Status lamps on a circuit board must be readable on the front of a surge protector. Each needs a clear piece that brings the light to the surface. Heights are measured from the front of the moulded face.

1. The face is 3 mm thick. At each lamp it has a recess 10.4 mm across and 1.2 deep, then a 4.8 mm hole.
2. A printed adhesive film, 0.25 mm thick, is stuck on the face afterwards. It has an 8.4 mm hole over each lamp.
3. The board's top is 22.5 mm below the face. Leave at least 10 mm above it for the lamp.
4. The piece drops in from the front, must not fall out either way, and must not stand above the film.
5. Indoor use; 12,000 a year.

The film goes on last, so it can do the holding and no clip or glue is needed. A flange 10 mm across and 1.2 mm thick fills the recess. The film's 8.4 mm hole laps it by 0.8 mm all round, and the recess floor stops it from behind.

On the flange a disc 8 mm across rises 0.25 mm through the film's hole and ends level with the film, so there is no edge to catch a finger.

Below, a stem 4.4 mm across passes the hole with 0.2 mm of play a side and carries the lamp's light outwards. It ends 11 mm below the face, which leaves 11.5 mm for the lamp. The stem has 1° of draft.

Clear polycarbonate is tough and moulds well in this small shape. The whole piece is round and opens along its axis, so a two-plate mould makes it, gated on the flange's edge, which the film hides.

The model, in CadQuery:

```python
"""Lens."""

import cadquery as cq

DRAFT = 1
FILM = 0.25
LAMP_D = 8
LENS_FLANGE_D, LENS_FLANGE_T, LENS_STEM_D, LENS_STEM_L = 10, 1.2, 4.4, 11

film = cq.Workplane("XY").circle(LAMP_D / 2).extrude(FILM)
flange = cq.Workplane("XY").circle(LENS_FLANGE_D / 2).extrude(-LENS_FLANGE_T)
stem = (
    cq.Workplane("XY")
    .workplane(invert=True)
    .circle(LENS_STEM_D / 2)
    .extrude(LENS_STEM_L, taper=DRAFT)
)

result = flange.union(film).union(stem)
```
